The rider's platform on our car mover folds up on two hinges, and I need the fixed half of each. We'll use 300 a year.

Work from the body's tail: x = 0 at its outer face, positive forward, z from the floor. The tail is 5 mm sheet. Inside it lies a 10 mm steel shelf with its top at z = 170, free for at least 80 mm forward. The hinge axis is at x = −40, z = 188, on a 20 mm shoulder screw that turns in a 23 mm outside, 15 mm long bush. Friction washers of 37 mm diameter press on both faces with 1,900 N.

The platform's tread has a 17 mm wide notch round the hinge. When the platform stands upright, the notch's end must come to rest 27 mm above the axis, 22 to 27 mm forward of it. A rider at the rear edge pulls each hinge backward with 5.3 kN and down with 0.5 kN. Expect wet shoes and hosing.

The pull is mostly backward, so the best anchor is the shelf inside the body, not the thin tail. I make the lug one flat 15 mm S355 plate that passes through the tail and lies 70 mm along the shelf, welded to both. Laser cutting gives the whole outline, and the bores of the pair are reamed in line after welding.

The thickness equals the bush length and leaves 1 mm each side in the tread's notch. Bush pressure is 5,300 / (20 × 15) = 18 MPa.

The eye has a 27 mm radius, and from its top the plate's edge runs level through the tail. The notch's end lands on this edge, so the upright stop needs no extra piece. The eye also gives the 37 mm friction washers a full flat face. Across the 23 mm bore there remain 31 × 15 mm of steel, at about 11 MPa. Outside, the plate reaches down the tail to z = 125, which props the eye against the rider's weight. Powder coating protects it, but the bore and a 40 mm circle round it on both faces are masked: paint under the friction washers would wear away and slacken their grip. Hosing can rust these bare faces, so they need a look at each service.

The model, in build123d:

```python
"""Step lug. The tail's outer face, x = 0 in the brief, lies at x = -600 here; z is from the floor, and y = 0 is the middle of the plate."""

import math
from build123d import *

LINK_T = 15
SHELL_REAR = -600
SHELF_Z = 160
SHELF_T = 10
STEP_AT = (-640, 188)
STEP_TOP = 215
BUSH_OD = {12: 14, 20: 23, 25: 28, 30: 34, 45: 50}  # ISO 3547 wrapped bushes, in H7 seats


def polar(centre, radius, angle):
    return (centre[0] + radius * math.cos(math.radians(angle)), centre[1] + radius * math.sin(math.radians(angle)))


def heading(a, b):
    return math.degrees(math.atan2(b[1] - a[1], b[0] - a[0]))


def touching(a, b):
    """The angle at which a band that runs anticlockwise from circle a to circle b touches them."""
    return heading(a, b) - 90 + math.degrees(math.asin((a[2] - b[2]) / math.dist(a[:2], b[:2])))


def lobes(*circles):
    """A face inside a band laid anticlockwise round circles (x, y, radius); a negative radius is a hollow, 0 a corner."""
    ways, edges = [touching(a, b) for a, b in zip(circles, circles[1:] + circles[:1])], []
    for k, (a, b) in enumerate(zip(circles, circles[1:] + circles[:1])):
        turn = (ways[k] - ways[k - 1]) % 360 - 360 * (a[2] < 0)
        if a[2]:
            edges.append(Edge.make_three_point_arc(*(polar(a, a[2], ways[k - 1] + turn * f) for f in (0, 0.5, 1))))
        edges.append(Edge.make_line(polar(a, a[2], ways[k]), polar(b, b[2], ways[k])))
    return Face(Wire(edges))


def holes(points, diameter):
    """Round holes in the sketch that is being drawn."""
    with Locations(*points):
        Circle(diameter / 2, mode=Mode.SUBTRACT)


shelf, radius = SHELF_Z + SHELF_T, STEP_TOP - STEP_AT[1]
with BuildPart() as lug:
    with BuildSketch(Plane.XZ):
        add(lobes((SHELL_REAR, 125, 0), (SHELL_REAR, shelf, 0), (SHELL_REAR + 75, shelf, 0), (SHELL_REAR + 75, shelf + 12, 0), (SHELL_REAR + 25, STEP_TOP, 0), (*STEP_AT, radius)))
        holes([STEP_AT], BUSH_OD[20])
    extrude(amount=LINK_T / 2, both=True)

result = lug.part
```
